- Turning face of a welding positioner. Work is clamped to it, and the welding current leaves through it.
- Datum: the spindle's axis and the table's underside.
- Spindle: flange of 56 mm below, with three M4 threads on a 46 mm circle; screws come from above.
- Chuck mount: pressed in from below, seat 28.05 mm; its 34 mm flange, 1.5 mm thick, must lie within the table. Its nose stands 19.5 mm above the table's face, 27.9 mm across at the foot.
- Brush: 25 x 12.5 mm, rubs on the underside with about 7 N. It spans radii from 83 to 97 mm and carries 70 A.
- Work: flanges up to 130 mm across, held by clamps or bolts; 10 kg.
- 1 to 12 rpm, hot spatter.
- 3,000 a year.

Current, heat and clamps all ask for a plain steel disc. S235 is cheap and conducts well enough. The blank is laser cut, then faced on both sides, so that the brush runs on a true track.

The track's outer edge at 97 mm sets the size: 205 mm across leaves 5 mm of rim. The table is 6 mm thick. With 100 N at a radius of 75 mm, a strip only as wide as the spindle's flange, less a slot, would see 100 x 47 / 300 = 16 MPa.

The bore is 28 mm, for a press fit that also passes current. A recess of 34.4 mm, 1.6 mm deep, sinks the mount's flange. Three countersunk holes bring the M4 heads flush, so flanges with a bore over 28 mm lie flat. Blind or narrower ones don't pass the mount's nose and go on steel packing, 20 mm high.

Three slots, 6 mm wide, run from a radius of 36 to 79 mm for M5 clamp bolts, with three M6 threads between them on a 98 mm circle. The brush sets their outer end: in slots out to 87 mm a clamp bolt could sit at 84 mm, where its 10 mm washer and its head or nut under the table would reach up to 6 mm into the brush's path, and strike the brush at every turn. With the outermost bolt at 76 mm, the washer clears the brush by at least 1 mm, even with the bolt's play in the slot, and the track is left whole. That bolt still stands 11 mm outside the edge of a 130 mm flange, which leaves room for a clamp. The disc is blackened, but track and bore stay bare.

CAD program (build123d, mm):

```python
"""Table."""

from build123d import *

LOW = (Align.CENTER, Align.CENTER, Align.MIN)
CLEAR = {3: 3.4, 4: 4.5, 5: 5.5, 6: 6.6}  # clearance holes, medium
SUNK = {3: (6.3, 5.5), 4: (9.4, 8.4)}  # ISO 7046: countersink, head
TABLE_D = 205
TABLE_T = 6
TABLE_BORE = 28
SLOT_W, SLOT_R = 6, (39, 76)  # a clamp bolt's washer at the outer end stays clear of the brush
TABLE_TAP_R, TABLE_TAP_SINK, TABLE_SCREW_R = 49, 7, 23
STUB_FLANGE_D = 34
STUB_FLANGE_T = 1.5


def half_section(*outline):
    """The half section of a turned piece, from (diameter, height) corners."""
    with BuildSketch(Plane.XZ, mode=Mode.PRIVATE) as section:
        Polygon(*[(d / 2, z) for d, z in outline], align=None)
    return section.sketch


TABLE_EDGE, TABLE_STEP = 0.4, STUB_FLANGE_T + 0.1
TABLE_SEAT = [(STUB_FLANGE_D + 0.4, 0), (STUB_FLANGE_D + 0.4, TABLE_STEP), (TABLE_BORE + 0.8, TABLE_STEP), (TABLE_BORE, TABLE_STEP + 0.4)]

with BuildPart() as table:
    Cylinder(TABLE_D / 2, TABLE_T, align=LOW)
    chamfer(table.edges().filter_by(GeomType.CIRCLE), TABLE_EDGE)
    revolve(half_section((0, 0), *TABLE_SEAT, (TABLE_BORE, TABLE_T), (0, TABLE_T)), Axis.Z, mode=Mode.SUBTRACT)
    with BuildSketch():
        with PolarLocations(sum(SLOT_R) / 2, 3):
            SlotCenterToCenter(SLOT_R[1] - SLOT_R[0], SLOT_W)
    extrude(amount=TABLE_T, mode=Mode.SUBTRACT)
    with Locations((0, 0, TABLE_T)):
        with PolarLocations(TABLE_TAP_R, 3, start_angle=60):
            CounterSinkHole(6 / 2, TABLE_TAP_SINK / 2, counter_sink_angle=90)  # M6
        with PolarLocations(TABLE_SCREW_R, 3, start_angle=60):
            CounterSinkHole(CLEAR[4] / 2, SUNK[4][0] / 2, counter_sink_angle=90)

result = table.part
```
